Design the cabinet-side panel of a door-mounted air conditioner. The whole unit, 7.3 kg, hangs on it; allow 5 g, 358 N. Positions are x/z in mm from centreline and bottom; y runs back from the unit's front.

- Frame posts, M3, ending at y = 121.8: x = ±92, z = 27, 135, 243, 351.
- Frame roof, under the panel's top flange: top at 376 behind y = 100.
- Door studs, in 8.7 barrels: x = ±92, z = 49, 189, 329.
- Cover: inside 217 wide, top at 379, slid on from the front; M4 screws at y = 111, z = 15, 190, 365.
- Fan: -30/314, bore 89, 5 mm screws on 82.5 square.
- Coil: 0/212, 112 x 100. Power supply: -18/48.
- Deflector, M4: ±71/251. Cord clamp, M4: 40/28. Earth, M6: 70/56. Probe grommet, 9: 74/188.
- Controller: screen -32/124; keys -22, -33, -44 and lamp -54 at 105; plugs 14/132 (23 x 19) and -62/132 (14 x 19); air sensor -72/112.

3,000 yearly; no 12 mm finger may enter the coil inlet.

One sheet must carry the unit, hold the cover and present every control. I use 1.2 mm galvanised steel, turret punched and bent, left bare so that the earth bolt makes contact.

The load spreads well: in shear, 358 N over six studs is 60 N each, and over eight M3 screws 45 N each. The overhang adds some pull.

Side and top flanges run forward to y = 102 and stiffen the panel. The side flanges' outer faces are 216 apart, 0.5 a side inside the cover, and carry its six M4 clinch nuts. Beyond y = 102 they continue as 8 mm lips, leaning in by 15°, which guide the cover on.

The coil inlet is 9 x 7 square holes of 10 at 12 pitch, too small for the finger; three more ventilate the power supply. The fan gets a clear 89 bore for its own guard. Keys and lamp have 6 mm holes, the screen a 26 x 15 window, and the air sensor four 4.5 vents.

CAD program (CadQuery, mm):

```python
"""Rear panel."""

import math

import cadquery as cq

W, D, H = 219, 123, 380
T, THICK, BEND_R = 1.0, 1.2, 1.2
COVER_PLAY = 0.5
LEAD_IN = 8
LEAD_ANGLE = 15
MESH, MESH_PITCH = 10, 12
COVER_SCREW_Y, COVER_SCREW_Z = 111, (15, 190, 365)
CLEAR, CLINCH = 4.5, 5.4  # holes for M4 screws and M4 clinch nuts
ROOF = 376
FIX_X, DOOR_Z, PANEL_Z = 92, (49, 189, 329), (27, 135, 243, 351)  # six M6 studs on 184 x 280 for the cabinet's door
DOOR_POST = (8.7, 6, 5)
PANEL_CLEAR = 3.8
SIDES = (-1, 1)
FAN_HOLES = 82.5
FAN_BORE = 89
FAN_CLEAR = 5.2
INNER_FAN = (-30, 314)
SHELF_Z = 265
EVAP_Z = 212
SMALL = (5, 0.4, 10)
SUPPLY = (-18, 48)
BOARD = (-18, 109)
SCREEN, KEYS, LAMP = (14, 15), [(4 + 11 * k, -4) for k in range(3)], (36, -4)  # on the board
MAINS_PLUG, ALARM_PLUG, AIR_SENSOR = (-32, 18), (44, 18), (54, 3)
EARTH = (70, 56)
CORD_CLAMP = (40, 28)
PROBE_LEAD_HOLE = (74, 188)
LEFT = (-1, 0, 0)
BACK = (0, 1, 0)


def fan_corners(x, z):
    return [(x + i * FAN_HOLES / 2, z + j * FAN_HOLES / 2) for i in SIDES for j in SIDES]


COVER_SEATS = [(COVER_SCREW_Y, z) for z in COVER_SCREW_Z]
PANEL_SEATS = [(s * FIX_X, z) for s in SIDES for z in PANEL_Z]
DOOR_SEATS = [(s * FIX_X, z) for s in SIDES for z in DOOR_Z]
DEFLECTOR_SEATS = [(s * 71, SHELF_Z - 14) for s in SIDES]


def folded(plane, points, t, start, end, r=BEND_R):
    """Sheet bent along a middle line, from start to end along the plane's normal."""
    points = [cq.Vector(*p) for p in points]
    legs = [(b - a).normalized() for a, b in zip(points, points[1:])]
    miters = [(a + b) * (1 / (1 + a.dot(b))) for a, b in zip(legs, legs[1:])]
    shifts = [cq.Vector(-v.y, v.x) * (t / 2) for v in (legs[0], *miters, legs[-1])]
    outline = [p + s for p, s in zip(points, shifts)] + [p - s for p, s in zip(points, shifts)][::-1]
    profile = cq.Sketch().polygon([*outline, outline[0]])
    for corner, a, b in zip(points[1:], legs, legs[1:]):
        inner, outer = corner + b - a, corner - b + a
        profile = profile.vertices(cq.selectors.NearestToPointSelector(inner.toTuple())).fillet(r).reset()
        profile = profile.vertices(cq.selectors.NearestToPointSelector(outer.toTuple())).fillet(r + t).reset()
    return cq.Workplane(plane).workplane(offset=start).placeSketch(profile).extrude(end - start)


def channel(a, b, web, tip):
    """The middle line of a U, whose web runs from a to b."""
    return [(a, tip), (a, web), (b, web), (b, tip)]


def pierce(points, d, depth=8):
    """Cutters for round holes through the back, at (x, z)."""
    return cq.Workplane("XZ", origin=(0, D, 0)).pushPoints(points).circle(d / 2).extrude(depth / 2, both=True)


def grille(x, z, columns, rows):
    """Cutters for a grid of square holes through the back."""
    return (
        cq.Workplane("XZ", origin=(x, D, z))
        .rarray(MESH_PITCH, MESH_PITCH, columns, rows)
        .rect(MESH, MESH)
        .extrude(2 * T, both=True)
    )


side, top, face, tip = W / 2 - T - COVER_PLAY - THICK / 2, ROOF + 0.5 + THICK / 2, D - THICK / 2, COVER_SCREW_Y - 9
inset = BEND_R + THICK / 2
lead_x = side - LEAD_IN * math.sin(math.radians(LEAD_ANGLE))
lead_y = tip - LEAD_IN * math.cos(math.radians(LEAD_ANGLE))

wrap = folded(
    "XY",
    [(-lead_x, lead_y), *channel(-side, side, face, tip), (lead_x, lead_y)],
    THICK,
    0,
    top - inset - THICK,
)
flange = folded(
    "YZ",
    [(face, H / 2), (face, top), (tip, top)],
    THICK,
    inset + THICK - side,
    side - inset - THICK,
)
panel = wrap.union(flange)

board = cq.Workplane(cq.Plane(origin=(BOARD[0], D, BOARD[1]), xDir=LEFT, normal=BACK))
panel = panel.cut(board.center(*SCREEN).rect(26, 15).extrude(4, both=True))
for (x, y), width in ((MAINS_PLUG, 23), (ALARM_PLUG, 14)):  # a plug's screws stand above its pins
    panel = panel.cut(board.center(x, y + 5).rect(width, 19).extrude(4, both=True))
panel = panel.cut(board.pushPoints([*KEYS, LAMP]).circle(3).extrude(4, both=True))
# vents bring cabinet air to the humidity sensor
panel = panel.cut(board.center(*AIR_SENSOR).rarray(7, 7, 2, 2).circle(CLEAR / 2).extrude(4, both=True))

panel = (
    panel.cut(cq.Workplane("YZ").pushPoints(COVER_SEATS).circle(CLINCH / 2).extrude(W / 2, both=True))
    .cut(pierce(DEFLECTOR_SEATS + [CORD_CLAMP], CLINCH))
    .cut(pierce(PANEL_SEATS, PANEL_CLEAR))
    .cut(pierce(DOOR_SEATS, DOOR_POST[0]))
    .cut(pierce([EARTH], 6.4))
    .cut(pierce([PROBE_LEAD_HOLE], SMALL[0] + 4))
    .cut(pierce(fan_corners(*INNER_FAN), FAN_CLEAR))
    .cut(pierce([INNER_FAN], FAN_BORE))
    .cut(grille(0, EVAP_Z + 1, 9, 7))
    .cut(grille(*SUPPLY, 3, 1))
)

result = panel
```
